Four of these trip the limit switches at the ends of two slides, so 240 are needed a year. The part sits on a flat steel face with a 4 mm wall, and a switch roller 12 mm in diameter and 5 mm wide passes over it at up to 22 mm/s, its free rim 6 mm from that face. The switch opens one contact at 1.8 mm of press and a second at 3.3 mm, and its plunger bottoms at 4.8 mm. The second contact should open 2 to 3 mm of travel after the first, and the roller must stay pressed for a few millimetres more. At the tightest place the free strip of face is 18 mm wide, centred on the roller's path. Expect spatter and dust.

With the roller's rim 6 mm off the face, a striker 10 mm high presses it 4 mm. That opens both contacts and leaves 0.8 mm before the plunger bottoms.

The slope sets the distance between the contacts. At 30 degrees, 1.5 mm more press takes 1.5 / tan 30° = 2.6 mm of travel. The ramp covers only the upper 5 mm; the blunt end below it passes 1 mm clear of the free roller.

I saw it from bright S235 flat, 14 x 10 mm, in 60 mm lengths, and mill both ramps and the screw holes in one set-up, so the holes sit true to the ramps. Ramps at both ends let one part serve either direction. Two M4 screws, 22 mm apart, go into the wall with their heads sunk 4.5 mm, below the roller's path. The 14 mm width fits the 18 mm strip. Zinc plating keeps rust off the running face.

The model, in build123d:

```python
"""Striker."""

import math
from typing import NamedTuple
from build123d import *

X, Y, Z = Vector(1, 0, 0), Vector(0, 1, 0), Vector(0, 0, 1)
STANDING = (Align.CENTER, Align.CENTER, Align.MIN)
CUT = Mode.SUBTRACT
PITCH = {4: 0.7, 5: 0.8, 6: 1, 8: 1.25, 10: 1.5, 12: 1.75}
TAP_DRILL = {4: 3.3, 5: 4.2, 6: 5, 8: 6.8, 10: 8.5, 12: 10.2}
CLEAR = {4: 4.5, 5: 5.5, 6: 6.6, 8: 9, 10: 11, 12: 14}
COUNTERBORE = {4: (8, 4.5), 6: (11, 6.5), 8: (15.5, 5), 10: (18, 6)}
DRILL_POINT = 140
STRIKER_L, STRIKER_W, STRIKER_H, STRIKER_RAMP, STRIKER_ANGLE, STRIKER_SCREWS = 60, 14, 10, 5, 30, 22
STRIKER_FLAT = STRIKER_L / 2 - STRIKER_RAMP / math.tan(math.radians(STRIKER_ANGLE))


def at(origin, up=Z, along=None):
    """A place: the piece's z goes to up, and its x to along."""
    return Plane(origin=origin, x_dir=along or (Y if abs(up.X) > 0.5 else X), z_dir=up).location


class Holes(NamedTuple):
    """Like holes: their mouths, the way in, size and depth. kind: plain, stopped (plain and blind), reamed, tapped (through), blind (tapped) or sunk (counterbored)."""
    spots: list
    way: Vector
    d: float
    depth: float
    kind: str = "plain"
    sink: tuple = ()

    @property
    def counterbore(self):
        return self.sink or COUNTERBORE[self.d]

    @property
    def drilled(self):
        return self.depth + 3 * PITCH[self.d] if self.kind == "blind" else self.depth


def span(size, middle=0):
    return middle - size / 2, middle + size / 2


def rod(d, length, spots=((0, 0, 0),), way=Z, mode=Mode.ADD):
    with Locations([at(spot, way) for spot in spots]):
        Cylinder(d / 2, length, align=STANDING, mode=mode)


def drill(*groups):
    """Cuts groups of holes in the part that is being built."""
    for holes in groups:
        rod(CLEAR[holes.d] if holes.kind == "sunk" else holes.d, holes.depth, holes.spots, holes.way, CUT)
        if holes.kind == "sunk":
            rod(*holes.counterbore, holes.spots, holes.way, CUT)
        if holes.kind in ("blind", "stopped"):
            core = TAP_DRILL[holes.d] if holes.kind == "blind" else holes.d
            rod(core, holes.drilled, holes.spots, holes.way, CUT)
            with Locations([at(Vector(spot) + holes.way * holes.drilled, holes.way) for spot in holes.spots]):
                Cone(core / 2, 0, core / 2 / math.tan(math.radians(DRILL_POINT / 2)), align=STANDING, mode=CUT)


def outline(points, plane=Plane.XY):
    """A sketch of straight sides that faces the way its plane does."""
    turn = sum(a[0] * b[1] - b[0] * a[1] for a, b in zip(points, [*points[1:], points[0]]))
    with BuildSketch(plane) as sketch:
        Polygon(*(points if turn > 0 else points[::-1]), align=None)
    return sketch.sketch


STRIKER_HOLES = Holes([(x, 0, STRIKER_H) for x in span(STRIKER_SCREWS)], -Z, 4, STRIKER_H, "sunk")

half = [(STRIKER_L / 2, 0), (STRIKER_L / 2, STRIKER_H - STRIKER_RAMP), (STRIKER_FLAT, STRIKER_H)]
with BuildPart() as part:
    extrude(outline([*half, *((-x, z) for x, z in half[::-1])], Plane.XZ), STRIKER_W / 2, both=True)
    drill(STRIKER_HOLES)

result = part.part
```
